On each side of a router's bed, a row of three bars carries the gantry's guide rail and drive rack; this is an end bar, 80 a year. It is welded to the bed's vertical outer face, 27 mm inboard of the rail's centre line, and the next bar begins 1,227 mm from the bed's end. The rail is 20 mm wide with M5 screws at 60 mm pitch, the last one 55 mm from the bed's end. The rack's mounting face stands 17.45 mm outboard of the rail's centre line, with its M6 screws 10 mm below the rail's seat at 142 mm pitch, the last at 121 mm. An end stop takes two M8 screws at 11 and 29 mm, 12.5 mm below the seat. The rail brings up to 2,050 N down and the rack 3,780 N along. Rail and rack must run straight across the joints, though welding warps the bed and one station of the mill covers 1,600 mm.

Straightness has to be cut after welding, so the bar needs stock to lose. I use S235 flat, 50.8 x 25.4 mm, sawn 1,223 mm long. That leaves a 4 mm gap to the next bar and fits one station of the mill.

On the stress-relieved bed, 1.9 mm is milled off the top from the rail's inner edge outward. The 17 mm strip left standing is the shoulder that the rail is pressed against. The rack is screwed to the bar's outer face, flush with the milled top, so one cut sets the height of both. Sideways, the rack follows the outer face, so that is milled too, 6.35 mm back over its full height and in the same setting as the top. Flat of 44.45 mm would leave nothing for this cut: less the 27 mm inboard, it is just the rack's 17.45 mm, and the rack would take on the warp of the welded bed. The holes in this face are drilled after the cut, and their depths count from it. I ask the same flat and the same cut of the row's other two bars, as the rack runs on across them.

The holes come close together inside. The rack's M6 holes are 13.5 mm deep and end 1.4 mm short of the line of rail holes, which matters where the two pitches nearly coincide. The M8 holes can go 19 mm deep, as they lie beyond the last rail screw.

The model, in build123d:

```python
"""Right Y seat end, as seen from beside the bed.

The origin lies on the milled seat, under the rail's centre line and halfway along the bed; +x is outward, and the bed's end is at y = 1825.
"""

from build123d import *

RAIL_WIDTH = 20
RAIL_PITCH = 60
SEAT_STOCK = 1.9  # milled off the top once the bed is welded and stress-relieved; it leaves a shoulder to lay the rail against
SEAT_GAP = 4
Y_SEAT_JOINT = 600
RACK_HEIGHT = 25
RACK_PITCH = 142
RACK_SCREW = 10
BED_HALF = 1085
BED_LENGTH = 3650
Y_SEAT, Y_SEAT_TOP, Y_RAIL_X, Y_RAIL_LENGTH, Y_RACK_LENGTH = (44.45, 23.5), 615, 1112, 3610, 3550  # the rail is long enough to hold the gantry's guide blocks right up to the end stops
Y_RACK_X = BED_HALF + Y_SEAT[0]
Y_STOP = (52, 40)
Y_STOP_SCREW = 9
Y_STOP_Z = Y_SEAT_TOP - RACK_HEIGHT / 2
UP = (0, 0, 1)
RIGHT = (1, 0, 0)
SIDES = (-1, 1)
CUT = Mode.SUBTRACT


def span(half, middle=0.0):
    return middle - half, middle + half


def row(length, pitch):
    """Places at that pitch, centred on a length."""
    count = int((length - 30) // pitch) + 1
    return [pitch * (k - (count - 1) / 2) for k in range(count)]


def facing(point, out):
    return Location(Plane(point, z_dir=out))


def block(x, y, z, mode=Mode.ADD):
    """A box between limits."""
    with Locations((min(x), min(y), min(z))):
        Box(abs(x[1] - x[0]), abs(y[1] - y[0]), abs(z[1] - z[0]), align=Align.MIN, mode=mode)


def holes(points, d, depth, out=UP):
    """Holes into a face that looks along out."""
    with Locations(*[facing(p, out) for p in points]):
        Cylinder(d / 2, depth, align=(Align.CENTER, Align.CENTER, Align.MAX), mode=CUT)


ends = (Y_SEAT_JOINT + SEAT_GAP / 2, BED_LENGTH / 2)

outer, within = Y_RACK_X - Y_RAIL_X, lambda ys: [y for y in ys if min(ends) < y < max(ends)]
stops = within(side * y for side in SIDES for y in span(Y_STOP_SCREW, (BED_LENGTH - Y_STOP[1]) / 2))
with BuildPart() as part:
    block((outer - Y_SEAT[0], outer), ends, (-Y_SEAT[1], SEAT_STOCK))  # 50.8 flat, drawn with its outer face already milled back 6.35 for the rack
    block((-RAIL_WIDTH / 2, outer), ends, (0, SEAT_STOCK), CUT)
    holes([(0, y, 0) for y in within(row(Y_RAIL_LENGTH, RAIL_PITCH))], 5, 12)
    holes([(outer, y, -RACK_SCREW) for y in within(row(Y_RACK_LENGTH, RACK_PITCH))], 6, 13.5, RIGHT)
    if stops:
        holes([(outer, y, Y_STOP_Z - Y_SEAT_TOP) for y in stops], 8, 19, RIGHT)

result = part.part
```
